The belt round a robot's leg is tensioned by moving its tip wheel outward. The wheel's fork has two side cheeks; this part joins them and guides them in the leg's frame. Sizes are from the leg's middle plane.

- Cheeks: 31 to 35 mm out on each side, each with a round-ended mortise 10 x 44 mm.
- Frame plates: 35 to 40 mm out, each with a slot 10 mm wide and 62 mm long, along which the fork moves 18 mm.
- The end of an M8 jack screw pushes on the middle of the inner end with 600 N.
- Once set, the fork is clamped to both frame plates from outside, by two M5 screws a side, 34 mm apart.
- Worst load: 468 N across the leg at the tip axis, 114 mm from this part's centre. At this a knock makes the clutch of the leg's drive slip.

The tip load makes a moment of 468 x 0.114 = 53 N m, and the slots can take it without relying on the clamps' friction. So each end of the block carries a tenon that passes through the cheek's mortise into the frame slot.

The tenons are 0.08 mm smaller than the mortises, enough to slide. Their straight flanks are 34 mm long and bear on about 4 mm of plate, which gives some 35 MPa: fine for 6061-T6.

They end 39.5 mm out, 0.5 mm below the plate's outer face, so the clamp grips the plate and not the tenon's end. Each end has two M5 threads, 16 mm deep.

The body is 16 x 50 x 62 mm. The jack screw's end puts 600 / 50 = 12 MPa on it. A 25 mm cross hole lightens it and leaves 12.5 mm of metal in front of that screw. The block is sawn from flat bar and its tenons are milled.

The part in CadQuery (millimetres):

```python
"""Fork block. z = 0 is the leg's middle plane; y runs toward the tip from the axis that the leg swings about."""

import cadquery as cq

PITCH = {3: 0.5, 4: 0.7, 5: 0.8, 6: 1.0, 8: 1.25}
TAP_DRILL = {3: 2.5, 4: 3.3, 5: 4.2, 6: 5.0, 8: 6.8}
DRILL_POINT = 0.3           # length of a drill's point, in diameters
EDGE = 0.5                  # lead-in chamfer of the tenons' ends

FRAME_IN = 35
FRAME_T = 5
FRAME_OUT = FRAME_IN + FRAME_T
FORK_Y = 210
FORK_BLOCK = (16, 50)
TENON, TENON_END, TENON_PLAY = (10, 44), FRAME_OUT - 0.5, 0.08
FORK_BOLTS = [(0, FORK_Y + side * (TENON[1] - TENON[0]) / 2) for side in (-1, 1)]
FORK_HOLLOW = 25
CHEEK_IN = 31


def tapped(size, depth, z):
    """A blind hole is drilled three pitches deeper than its thread."""
    d = TAP_DRILL[size]
    drilled = depth + 3 * PITCH[size]
    return (
        cq.Workplane("XZ")
        .polyline([
            (0, z),
            (size / 2, z),
            (size / 2, z - depth),
            (d / 2, z - depth),
            (d / 2, z - drilled),
            (0, z - drilled - DRILL_POINT * d),
        ])
        .close()
        .revolve(360, (0, 0), (0, 1))
    )


tenons = (
    cq.Workplane("XY", origin=(0, FORK_Y, 0))
    .slot2D(TENON[1] - TENON_PLAY, TENON[0] - TENON_PLAY, 90)
    .extrude(TENON_END, both=True)
    .faces("<Z or >Z")
    .edges()
    .chamfer(EDGE)
)
hollow = (
    cq.Workplane("YZ", origin=(0, FORK_Y, 0))
    .circle(FORK_HOLLOW / 2)
    .extrude(FORK_BLOCK[0] / 2, both=True)
)

part = (
    cq.Workplane("XY", origin=(0, FORK_Y, 0))
    .box(*FORK_BLOCK, 2 * CHEEK_IN)
    .union(tenons)
    .cut(hollow)
)

bolt_hole = tapped(5, 16, TENON_END)
for x, y in FORK_BOLTS:
    hole = bolt_hole.translate((x, y, 0))
    part = part.cut(hole).cut(hole.mirror("XY"))

result = part
```
